Two of these guide the shafts of an upright slide, one at each end of a housing body. Depths count forward from the carriage face, widths from the centre.
- Shafts: 12 mm, at ±38 mm, 17 mm deep. They are tied together at their ends and can't float.
- Each runs in a slit polymer bush: 15.97 mm outside, 20 mm long, with a 19 x 1.5 mm flange against the body.
- The bush must close to 0.02 mm of play, and again after wear, from the housing's sides.
- Body: M4 threads at ±20.5 mm, 17 mm deep; 4 mm dowels at ±26 mm, 11 mm deep.
- A moving rack carrier, 29 mm wide, fills the space from 18 to 32.5 mm deep.
- Load: 45 N on each bush. The slide's end plate strikes the outer face as a stop.
- 600 a year.

Because the shafts can't float, their spacing decides whether the slide binds. Both bores are reamed 16.03 mm in one setting and placed within 0.02 mm, and two dowels line the block up with the body.

The block is 6061, 100 x 34 x 20 mm. Twenty millimetres gives each bush its full length. A slot 31 mm wide, open at the front, passes the carrier with 1 mm on each side.

To set the play, a 1.5 mm slit runs from each bore to the back, and an M3 screw in the flank pulls it together. The bush is slit too, so it follows. The screw lies 5 mm from the back, behind the bore, where a driver reaches it from the side.

The flange sits in a recess 19.5 mm wide and 1.6 mm deep and is held by the body. The M4 heads are sunk 4.4 mm, so the end plate strikes a flat face. A pocket from behind saves weight.

The part in CadQuery (millimetres):

```python
"""Guide block."""

from math import radians, tan
import cadquery as cq

PITCH = {3: 0.5, 4: 0.7, 5: 0.8, 6: 1.0}  # ISO 261 coarse
CLEARANCE = {3: 3.4, 4: 4.5, 5: 5.5, 6: 6.6}  # ISO 273 medium
HEAD_SEAT = {3: 6, 4: 7.5, 5: 9.5, 6: 11}
LEAD_IN = 0.3
POCKET_R = 4.5
DOWEL_D, DOWEL_LENGTH, DOWEL_SLIP = 4, 10, 0.02  # ISO 2338, pressed into one piece and sliding in the other

Z_MOUNT = (41, 32)
Z_WIDTH, Z_DEPTH, Z_SLOPE, Z_CORNER_R = 100, 34, 20, 7
CHANNEL_W, CHANNEL_FLOOR = 31, 14
BLOCK_T, BLOCK_FLAT, BLOCK_BACK_R, BLOCK_SCREW_SUNK = 20, 50, 5, 4.4
BLOCK_POCKET, BLOCK_DOWEL, BLOCK_SLOT_R = (44, 15, 12), (26, 11), 3.3
Z_SHAFT_SPACING = 76
Z_SHAFT_Y = -17
BLOCK_BORE_D = 16.03
BLOCK_SLIT = 1.5
LINER_SCREW_Y = -5
Z_FLANGE_SEAT = (19.5, 1.6)
Z_CLAMP_SUNK = 3.5
Z_CLAMP_THREAD = 20.5


def turned(profile):
    """A cutter turned about Z from the (radius, height) points of its profile."""
    return cq.Workplane("XZ").polyline(profile).close().revolve(360, (0, 0, 0), (0, 1, 0))


# A flat front that slopes away to rounded flanks
flank = Z_DEPTH - (Z_WIDTH - BLOCK_FLAT) / 2 * tan(radians(Z_SLOPE))
block = (
    cq.Workplane("XY")
    .polyline([
        (Z_WIDTH / 2, 0), (Z_WIDTH / 2, -flank), (BLOCK_FLAT / 2, -Z_DEPTH),
        (-BLOCK_FLAT / 2, -Z_DEPTH), (-Z_WIDTH / 2, -flank), (-Z_WIDTH / 2, 0),
    ])
    .close()
    .extrude(BLOCK_T)
    .edges("|Z").filter(lambda e: abs(e.Center().y + flank) < 0.01).fillet(Z_CORNER_R)
    .edges("|Z and >Y").fillet(BLOCK_BACK_R)
)

channel = (
    cq.Workplane("XY", origin=(0, -CHANNEL_FLOOR - Z_DEPTH / 2, 0))
    .rect(CHANNEL_W, Z_DEPTH)
    .extrude(BLOCK_T)
    .edges("|Z").fillet(BLOCK_SLOT_R)
)
pocket = (
    cq.Workplane("XZ", origin=(0, 0, BLOCK_T / 2))
    .rect(*BLOCK_POCKET[:2])
    .extrude(BLOCK_POCKET[2])
    .edges("|Y").fillet(POCKET_R)
)
block = block.cut(channel).cut(pocket)

# Mounting screws
block = (
    block.faces(">Z").workplane(origin=(0, Z_SHAFT_Y, BLOCK_T))
    .rarray(Z_MOUNT[0], 1, 2, 1)
    .cboreHole(CLEARANCE[4], HEAD_SEAT[4], BLOCK_SCREW_SUNK)
)

# Shaft bore and flange seat, with a lead-in at each mouth
seat_r, seat_depth = Z_FLANGE_SEAT[0] / 2, Z_FLANGE_SEAT[1]
bore_r = BLOCK_BORE_D / 2
bore = turned([
    (0, 0),
    (seat_r + LEAD_IN, 0),
    (seat_r, LEAD_IN),
    (seat_r, seat_depth),
    (bore_r + LEAD_IN, seat_depth),
    (bore_r, seat_depth + LEAD_IN),
    (bore_r, BLOCK_T - LEAD_IN),
    (bore_r + LEAD_IN, BLOCK_T),
    (0, BLOCK_T),
]).translate((Z_SHAFT_SPACING / 2, Z_SHAFT_Y, 0))

slit = (
    cq.Workplane("XY")
    .box(BLOCK_SLIT, -Z_SHAFT_Y, BLOCK_T, centered=(True, False, False))
    .translate((Z_SHAFT_SPACING / 2, Z_SHAFT_Y, 0))
)

# Reamed dowel hole, drilled deeper than the reamer goes
dowel_d = DOWEL_D + DOWEL_SLIP
dowel_depth = DOWEL_LENGTH / 2 + 0.5
dowel_core_r = round(dowel_d - 0.2, 1) / 2
dowel = turned([
    (0, 0),
    (dowel_d / 2 + LEAD_IN, 0),
    (dowel_d / 2, LEAD_IN),
    (dowel_d / 2, dowel_depth),
    (dowel_core_r, dowel_depth),
    (dowel_core_r, dowel_depth + 1),
    (0, dowel_depth + 1),
]).translate((BLOCK_DOWEL[0], -BLOCK_DOWEL[1], 0))

# Clamp screw: head seat, clearance as far as the slit, thread and its core beyond
clamp_depth = (Z_WIDTH - Z_SHAFT_SPACING - BLOCK_SLIT) / 2
core_r = (3 - PITCH[3]) / 2
core_depth = Z_CLAMP_THREAD + 3 * PITCH[3]
clamp = (
    cq.Workplane("XY", origin=(Z_WIDTH / 2, LINER_SCREW_Y, BLOCK_T / 2))
    .polyline([
        (0, 0),
        (0, HEAD_SEAT[3] / 2),
        (-Z_CLAMP_SUNK, HEAD_SEAT[3] / 2),
        (-Z_CLAMP_SUNK, CLEARANCE[3] / 2),
        (-clamp_depth, CLEARANCE[3] / 2),
        (-clamp_depth, 3 / 2),
        (-Z_CLAMP_THREAD, 3 / 2),
        (-Z_CLAMP_THREAD, core_r),
        (-core_depth, core_r),
        (-core_depth, 0),
    ])
    .close()
    .revolve(360, (0, 0, 0), (1, 0, 0))
)

for cutter in (bore, slit, dowel, clamp):
    block = block.cut(cutter).cut(cutter.mirror("YZ"))

result = block
```
